Two cables, Ø6 and Ø3, pass through the middle of a robot joint. Around them the motor shaft spins at up to 3,630 rpm, while the output turns slowly, one full turn each way. The cables need a guard that turns with the output.

Measure from the output flange's front face, backward:

- The flange has a pocket Ø19.75 from 1.2 to 7.6, behind a Ø18 lip. The guard is held here.
- The motor shaft, bore Ø21, runs from 8 to 103.6.
- A nylon bush, bore Ø20, runs from 106.6 to 110.6 and steadies the free end. A small plastic mouthpiece will be pushed into that end.

A rubber clamp 7 long grips both cables at the front. The only loads are cable twist and a light pull. It is dry inside, with a trace of grease possible. Please plan for 2,000 a year.

The guard has to fit between the cables and a spinning Ø21 bore, so a thin drawn tube is the obvious start: 6061, Ø20 with a 1 mm wall. That leaves 0.5 a side to the shaft. The Ø18 bore takes both cables side by side with 3 mm of rubber beside and between them, since 18 − 6 − 3 = 9.

A drawn tube isn't round enough to bond or to run in a bush. Both ends are therefore skimmed to Ø19.7 on the lathe. In front that gives a bond gap of 0.025 a side in the flange's pocket. At the rear it gives 0.15 a side in the bush, so the tube meets the bush before it could touch the shaft.

The length is 108.4: from the pocket's lip to 3 mm inside the bush, which leaves room for the mouthpiece. Short tapers lead from the skimmed ends to the full diameter, and the end edges are chamfered, except the bore's at the front.

The model, in CadQuery:

```python
"""Cable tube 25. z runs forward along the joint's axis, and the output flange's front face, from which the brief measures backward, lies at z = 46."""

import cadquery as cq

LEAD_IN = 0.5
BOARD = 1.6
ENCODER_GAP = 0.45
TUBE_SKIM = 0.15

seal_width = 4
tube_d, tube_bore = 20, 18
plate, spigot, floor = 3, 2, 5
stator_length = 27
coil, armature, disc, brake_plate = 8.5, 2, 2, 1.5
post = 8
reader = 4.5
face, output, pilot = 34, 12, 0

# The levels along the joint's axis that follow from the sizes
front_bearing = -plate - spigot
stator_front = front_bearing - 1
stator_rear = stator_front - stator_length
cup_floor = stator_rear - 2
cup_back = cup_floor - floor
disc_back = cup_back - coil - armature - disc
brake_back = disc_back - brake_plate
board_level = brake_back - post
track = board_level + reader + ENCODER_GAP  # face of the encoder ring
shaft_back = track - LEAD_IN
tube_back = board_level - BOARD
output_front = face + output
mouth = output_front + pilot
tube_front = mouth - 1.2
tube_seat_r = tube_d / 2 - TUBE_SKIM

# Drawn tube, skimmed at one end for the output flange, and at the other for the bush that steadies it.
bore, seat, drawn, front_seat = tube_bore / 2, tube_seat_r, tube_d / 2, face + seal_width

tube = (
    cq.Workplane("XZ")
    .polyline([
        (bore, tube_back),
        (seat, tube_back),
        (seat, shaft_back),
        (drawn, shaft_back + 0.5),
        (drawn, front_seat - 0.5),
        (seat, front_seat),
        (seat, tube_front),
        (bore, tube_front),
    ])
    .close()
    .revolve(360, (0, 0, 0), (0, 1, 0))
    .faces("<Z").edges().chamfer(0.3)
    .faces(">Z").edges(cq.selectors.RadiusNthSelector(-1)).chamfer(0.3)
)

result = tube
```
